In a rope hoist this shaft takes 64 N m from a worm wheel and drives a gear of module 3 with 60 teeth, at 115.5 mm centres and a 60:17 reduction, at 57 rpm. Along the axis from the hoist's mounting face, it runs in a 6004 bearing from z 58 to 70 and a 6204 from z 228 to 242, both free to slide in their housings; the gear's teeth lie between z 72 and 92, and the wheel's hub, with a 25 mm bore for an 8 × 7 × 50 key, between z 164 and 228. A 35 × 52 × 7 lip seal at z 155 to 162 parts the gear's grease from the wheel's oil, and 24 shafts are needed a year.

Seventeen teeth of module 3 give a tip diameter of 57 mm. I cut them in one with the shaft, which saves a second key. Teeth and seal lip both wear the surface, so it is 42CrMo4, turned and hobbed; the teeth are induction hardened, and the seats and seal track ground.

The pinion is 21 mm wide, half a millimetre over the gear at each side. Next to it the shaft is 35 mm thick for the seal, and that step is also the shoulder for the wheel. The 25 mm seat and the 20 mm journal follow, so wheel and bearing go on from that end. The seal's lip has to pass over the same step, and an edge broken by only 0.5 mm, to 34 mm, can cut the lip. So that edge has a smooth lead-in down to 32 mm, 2.6 mm long at 30° to the axis; it starts at z 161.4, past the lip's line near z 160, and leaves the wheel a shoulder of 32 mm.

The keyed seat is the weakest place. With 4 mm lost to the keyway I count on 21 mm: 64 N m gives 35 MPa in shear, and 56 N m of bending gives 62 MPa. That is low for this steel.

Both bearings are pressed on the shaft, since the housings leave them free.

CAD program (build123d, mm):

```python
"""Pinion shaft."""

import math
from build123d import *

HANDS = (-1, 1)  # left, right
LEAD_IN = 0.5
SEAT = 0.012
SLIP = 0.02
BEARINGS = {608: (8, 22, 7, 12.5), 6004: (20, 42, 12, 27), 6007: (35, 62, 14, 44), 6204: (20, 47, 14, 28.6), 6205: (25, 52, 15, 33.6), 6901: (12, 24, 6, 15.8)}  # bore, outside, width, inner ring
CASE_DEEP = 56
GEAR_FLOOR = 70
MODULE = 3
PINION_TEETH = 17
BACKLASH = 0.12
GEAR_LOW = 72
GEAR_HIGH = 92
WAVE_HIGH = 2
SHAFT_D = 25
SHAFT_SHOULDER = 35
SEAL_LEAD = (32, 30)  # the lead-in for the seal's lip: its small diameter, and its angle to the axis
KEY = (50, 8, 7)
KEY_SEAT = 4
WORM_Z = 196
WORM_HUB = (40, 64)
CUT = Mode.SUBTRACT


def broken(profile, size=LEAD_IN):
    """A turned profile (diameter, z), run anticlockwise round the metal, with its square outer corners chamfered."""
    points, out = [Vector(d / 2, z) for d, z in profile], []
    for a, b, c in zip(points[-1:] + points, points, points[1:] + points[:1]):
        u, v = (b - a).normalized(), (c - b).normalized()
        out += [b - u * size, b + v * size] if u.cross(v).Z > 0.999 and b.X > 0 else [b]
    return [(round(2 * p.X, 3), round(p.Y, 3)) for p in out]


def turned(profile, mode=Mode.ADD):
    with BuildSketch(Plane.XZ, mode=Mode.PRIVATE) as section:
        Polygon(*[(d / 2, z) for d, z in profile], align=None)
    add(revolve(section.sketch, Axis.Z, mode=Mode.PRIVATE), mode=mode)


def tooth_gaps(count, low, high):
    """Involute spur teeth, 20 degrees, cut into a blank; the first tooth lies on +X."""
    pitch, pressure = MODULE * count / 2, math.radians(20)
    base, root, over = pitch * math.cos(pressure), pitch - 1.25 * MODULE, pitch + 1.1 * MODULE
    involute = lambda r: math.tan(a := math.acos(min(base / r, 1))) - a
    half = lambda r: math.pi / count - (math.pi * MODULE / 2 - BACKLASH) / (2 * pitch) - involute(pitch) + involute(r)
    point = lambda r, a: (r * math.cos(a), r * math.sin(a))
    start, foot = root + 0.5 * MODULE, 0.2 * MODULE / root  # the hob's rounded tip leaves the fillet between them
    with BuildSketch(mode=Mode.PRIVATE) as gap:
        with BuildLine():
            for s in HANDS:
                Spline(*[point(r, s * half(r)) for r in (start + (over - start) * k / 5 for k in range(6))])
                ThreePointArc(point(start, s * half(start)), point(root + 0.1 * MODULE, 2 * s * foot), point(root, s * foot))
            ThreePointArc(point(root, -foot), point(root, 0), point(root, foot))
            ThreePointArc(point(over, -half(over)), point(over, 0), point(over, half(over)))
        make_face()
    with Locations((0, 0, low)), PolarLocations(0, count, 180 / count):
        add(extrude(gap.sketch, high - low, dir=(0, 0, 1), mode=Mode.PRIVATE), mode=CUT)


SHAFT_LOW, PINION_LOW, PINION_HIGH = CASE_DEEP + WAVE_HIGH, GEAR_LOW - 0.5, GEAR_HIGH + 0.5
SEAT_START, SEAT_END = (WORM_Z + s * WORM_HUB[1] / 2 for s in HANDS)  # of the worm wheel
SHAFT_TOP = SEAT_END + BEARINGS[6204][2]


def pinion_profile(stock=0.0):
    """Stock is what stays on the seats and the seal's track for grinding. Both bearings are pressed on, and slide in their housings."""
    journal, track, seat = (d + 2 * stock for d in (BEARINGS[6004][0] + SEAT, SHAFT_SHOULDER, SHAFT_D - SLIP))
    blank = MODULE * (PINION_TEETH + 2)
    lead, angle = SEAL_LEAD
    lead_start = SEAT_START - (track - lead) / 2 / math.tan(math.radians(angle))
    return broken([(0, SHAFT_LOW), (journal, SHAFT_LOW), (journal, GEAR_FLOOR), (SHAFT_D, GEAR_FLOOR), (SHAFT_D, PINION_LOW), (blank, PINION_LOW), (blank, PINION_HIGH),
                   (track, PINION_HIGH), (track, lead_start), (lead, SEAT_START), (seat, SEAT_START), (seat, SEAT_END), (journal, SEAT_END), (journal, SHAFT_TOP), (0, SHAFT_TOP)])


with BuildPart() as shaft:
    turned(pinion_profile())
    tooth_gaps(PINION_TEETH, PINION_LOW, PINION_HIGH)
    with BuildSketch(Plane.YZ.offset(SHAFT_D / 2 - KEY_SEAT)):
        with Locations((0, WORM_Z)):
            SlotOverall(*KEY[:2], rotation=90)
    extrude(amount=KEY[2], mode=CUT)

result = shaft.part
```
